We need the working face of a welding table, 500 a year. Take its centre as datum, x across and y along.

The outline is 1000 (x) by 1500 mm (y), flush with the steel aprons below. Fixture holes are 16.0 to 16.2 mm on a 50 x 50 mm grid, first row 25 mm from each edge.

Steel ribs, 8 mm nominal and up to 8.9 mm thick, support it from below. Their upward tabs are 20 mm wide and 5 mm high:
- long ribs at x = 0 and ±400, tabs at y = 0 and ±450
- cross ribs within 0.5 mm of y = ±200 and ±650, tabs at x = ±200.

The 10 mm aprons have the same tabs at x = 0 and ±400 on the short sides and y = ±200 and ±650 on the long sides. They slide in from outside.

A 2 kN load in the largest bay, 400 x 450 mm, may sag 0.4 mm. Nothing may stand above the face. It carries return current and gets spatter.

Sag sets the thickness. With hinged edges, 2 kN in the largest bay bends 10 mm steel by 0.14 × 2000 × 400²/(210,000 × 10³) = 0.21 mm. Dividing by the 68% of plate left between holes gives about 0.31 mm. An 8 mm plate would reach 0.6 mm.

S355 plate welds to the ribs and conducts, so it is oiled rather than painted. Laser cutting makes the 600 holes and the outline in one set-up. Holes are drawn at 16.1 mm, the middle of the tolerance.

The 17 rib slots are 20.5 x 9 mm: 0.5 mm play along the tab, and room across for the thickest rib. The aprons arrive sideways, so their 14 places are open notches, 20.5 mm wide and 10.25 mm deep. Tabs fill only half the thickness and stay 5 mm below the face. Corners have a 2 mm radius for hands.

CAD program (build123d, mm):

```python
"""Top plate."""

from build123d import *

WIDTH = 1000
LENGTH = 1500
PLATE_T = 10  # top plate and aprons
RIB_T = 8
PITCH = 50
HOLE_D = 16.1
TAB_W = 20
PLAY = 0.5  # of a tab along its slot, half on each side
RIB_PLAY = 1  # across slots, for rib plate up to 0.9 over size (EN 10029 class A)
EDGE_R = 2  # plate corners that hands meet
LEG_X, LEG_Y, INNER_RIB_Y = 400, 650, 200
RIBS_X = (-LEG_X, 0, LEG_X)
RIBS_Y = (-LEG_Y, -INNER_RIB_Y, INNER_RIB_Y, LEG_Y)
BAYS_X, BAYS_Y = (-200, 200), (-450, 0, 450)  # rib tabs
SLOT_L, SLOT_W = TAB_W + PLAY, RIB_T + RIB_PLAY

with BuildPart() as plate:
    with BuildSketch():
        RectangleRounded(WIDTH, LENGTH, EDGE_R)
        with GridLocations(PITCH, PITCH, WIDTH // PITCH, LENGTH // PITCH):
            Circle(HOLE_D / 2, mode=Mode.SUBTRACT)
        # Slots for the rib tabs
        with Locations([(x, y) for x in RIBS_X for y in BAYS_Y]):
            Rectangle(SLOT_W, SLOT_L, mode=Mode.SUBTRACT)
        with Locations([(x, y) for x in BAYS_X for y in RIBS_Y]):
            Rectangle(SLOT_L, SLOT_W, mode=Mode.SUBTRACT)
        # Edge notches for the apron tabs
        with Locations([(x, side * LENGTH / 2) for x in RIBS_X for side in (-1, 1)]):
            Rectangle(SLOT_L, 2 * PLATE_T + PLAY, mode=Mode.SUBTRACT)
        with Locations([(side * WIDTH / 2, y) for y in RIBS_Y for side in (-1, 1)]):
            Rectangle(2 * PLATE_T + PLAY, SLOT_L, mode=Mode.SUBTRACT)
    extrude(amount=PLATE_T)

result = plate.part
```
